Carrying 30 A from a 2.5 to 6 mm² stranded conductor into a sprung socket, this is the male contact of a solar connector, and the fitter fixes the conductor in it with a hand crimper. Taking its cable end as datum, it slides forward through a 5.3 mm collar into a 5 mm guide and must stop on a conical seat that narrows to a 4.15 mm hole, with the 4 mm pin starting at 16.3 and ending at 28.5. A retaining band of 0.15 mm steel, 5.1 mm long, is closed round it from 9.4 mm on a 4.3 mm seat and must pass the collar with it. With the contact home, the collar's 5.3 mm land lies from 8.7 to 9.7 mm, and behind it a funnel widens to 5.9 mm at 7.7 mm. The yearly need is 2,000,000, made on strip dies.

I roll it from 0.35 mm ETP copper strip to a butt seam and tin it. The pin doesn't spring, so conductivity matters more than strength.

The tube is 4.8 mm, a close fit in the guide. A sizing die necks it to the 4 mm pin, which thickens the wall to 0.44 mm and keeps 4.9 mm² of copper, about 6 A/mm² at 30 A. The neck is also the shoulder that bears on the conical seat. The tip is turned in with a 0.6 mm radius, so it enters the socket without a sharp edge.

A groove 0.25 mm deep takes the steel band. Three pips stand behind it. They reach 5.4 mm across, so they stay in the collar's funnel and never enter its land.

The tail opens into a U with two flared wings, 4.2 mm long, that the crimper folds into the strands. Four serrations bite through the oxide and resist pulling. Ahead of the wings a short open neck keeps 2.4 mm².

The part in build123d (millimetres):

```python
"""Pin contact. PV male: pin 4, necked down from the tube, with its tip turned in."""

from math import cos, radians, sin, tan
from build123d import *

STRIP, SEAM, TUBE_D, TUBE_X = 0.35, 0.06, 4.8, 6.7  # the pin's tail is as wide as the socket, so one band and collar fit both
WING_L, WING_FLARE, WING_R, WING_Z = 4.2, 10, 0.7, 3
SERRATIONS, SERRATION_PITCH, SERRATION_W, SERRATION_H, SERRATION_RISE = 4, 0.9, 0.35, 0.08, 1.6
PIPS, PIP_X, PIP_D, PIP_H = 3, 7.7, 1.4, 0.3
PIN_D, PIN_L, PIN_WALL, PIN_TIP_R, SHOULDER_X, SHOULDER_L = 4, 28.5, 0.44, 0.6, 16.3, 0.4
SOCKET_L = 33
LEAF_X = 22.3
LEAF_L = 9
LEAF_SLOT = 0.4
DOVETAIL_H = 0.35
DOVETAIL_NECK = 0.7
BAND_X = 9.4
BAND_L = 5.1
BAND_SEAT_D = 4.3
SERRATION_XS = [WING_L / 2 + (k - (SERRATIONS - 1) / 2) * SERRATION_PITCH for k in range(SERRATIONS)]


def half_section(*rows):
    """The face between the X axis and an outline of (x, diameter) rows, to revolve."""
    with BuildSketch() as face:
        Polygon((rows[-1][0], 0), *[(x, d / 2) for x, d in reversed(rows)], (rows[0][0], 0), align=None)
    return face.sketch


def dovetail(x, width):
    neck = DOVETAIL_NECK * width
    return [(x + w / 2, y) for w, y in ((-neck, 0), (-width, DOVETAIL_H), (width, DOVETAIL_H), (neck, 0))]


def wing_plane():
    return Plane.XZ.rotated((-WING_FLARE, 0, 0)).offset(-TUBE_D / 2)


def rolled(wall, locks=(), leaves=0, slot=LEAF_SLOT):
    """A tube of that wall with its seam on top, slots between its leaves, and an open crimp at its tail."""
    height = (WING_Z + TUBE_D / 2 * sin(radians(WING_FLARE))) / cos(radians(WING_FLARE))
    drop = TUBE_D * tan(radians(WING_FLARE))
    with BuildPart() as tube:
        revolve(wall, Axis.X)
        with BuildSketch(Plane.XZ):  # the tail is open above the axis
            with Locations((TUBE_X, 0)):
                RectangleRounded(TUBE_X + 1, TUBE_D, STRIP, align=(Align.MAX, Align.MIN))
        extrude(amount=TUBE_D, both=True, mode=Mode.SUBTRACT)
        with BuildSketch(Plane.YZ):  # the trough ends where the wings leave it
            Polygon((0, 0), (TUBE_D, -drop), (0, TUBE_D), (-TUBE_D, -drop), align=None)
        extrude(amount=WING_L, mode=Mode.SUBTRACT)
        with BuildPart():
            with BuildSketch(wing_plane()) as outline:
                Rectangle(WING_L, height, align=Align.MIN)
                fillet(outline.vertices().group_by(Axis.Y)[-1], WING_R)
            extrude(amount=STRIP)
            mirror(about=Plane.XZ)
        with BuildSketch():  # seam
            with BuildLine():
                Polyline((WING_L, 0), *[p for lock in locks for p in dovetail(*lock)], (SOCKET_L + 1, 0))
                offset(amount=SEAM / 2)
            make_face()
        for k in range(leaves):
            with BuildSketch(Plane.XY.rotated((360 * k / leaves, 0, 0))):
                with Locations((LEAF_X + LEAF_L / 2, 0)):
                    SlotOverall(LEAF_L + SEAM, slot)
        extrude(amount=TUBE_D, mode=Mode.SUBTRACT)
    return tube.part


def grooved(outside, inside):
    """A contact's wall: the tail and the band's groove, then these rows."""
    back, front, bore, seat_bore = BAND_X - SEAM, BAND_X + BAND_L, TUBE_D - 2 * STRIP, BAND_SEAT_D - 2 * STRIP
    with BuildSketch() as wall:
        add(half_section((0, TUBE_D), (back, TUBE_D), (back, BAND_SEAT_D), (front, BAND_SEAT_D), (front, TUBE_D), *outside))
        add(half_section((0, bore), (back - 2 * STRIP, bore), (back - STRIP / 2, seat_bore), (front + STRIP / 2, seat_bore), *inside), mode=Mode.SUBTRACT)
    return wall.sketch


def contact(wall, locks=(), leaves=0):
    """The tube as the sizing die leaves it, with serrations round the crimp and pips behind the band."""
    with BuildPart() as tube:
        add(rolled(wall, locks, leaves))
        for depth, mode in ((0, Mode.ADD), (STRIP, Mode.SUBTRACT)):
            with BuildSketch(Plane.XY.rotated((180 + WING_FLARE, 0, 0))):
                with Locations([(x, TUBE_D / 2 - depth) for x in SERRATION_XS]):
                    Rectangle(SERRATION_W, 2 * SERRATION_H)
            revolve(axis=Axis.X, revolution_arc=180 - 2 * WING_FLARE, mode=mode)
            with BuildPart(mode=mode):
                with BuildSketch(wing_plane().offset(depth)):
                    with Locations([(x, SERRATION_RISE / 2) for x in SERRATION_XS]):
                        Rectangle(SERRATION_W, SERRATION_RISE)
                extrude(amount=SERRATION_H, both=True)
                mirror(about=Plane.XZ)
            with Locations([Rot(180 + 360 * k / PIPS, 0, 0) * Pos(PIP_X, 0, TUBE_D / 2 - depth) for k in range(PIPS)]):
                Cone((PIP_D - depth) / 2, (PIP_D - depth) / 2 - STRIP, 2 * PIP_H, mode=mode)
    return tube.part


bore = PIN_D - 2 * PIN_WALL
with BuildSketch() as wall:
    add(grooved([(SHOULDER_X - SHOULDER_L, TUBE_D), (SHOULDER_X, PIN_D), (PIN_L, PIN_D)],
                [((BAND_X + BAND_L + SHOULDER_X - SHOULDER_L) / 2, TUBE_D - 2 * STRIP), (SHOULDER_X, bore), (PIN_L - PIN_TIP_R, bore),
                 (PIN_L - STRIP, bore - PIN_TIP_R), (PIN_L, bore - PIN_TIP_R)]))
    fillet(wall.vertices().group_by(Axis.X)[-1].sort_by(Axis.Y)[-1], PIN_TIP_R)

result = contact(wall.sketch)
```
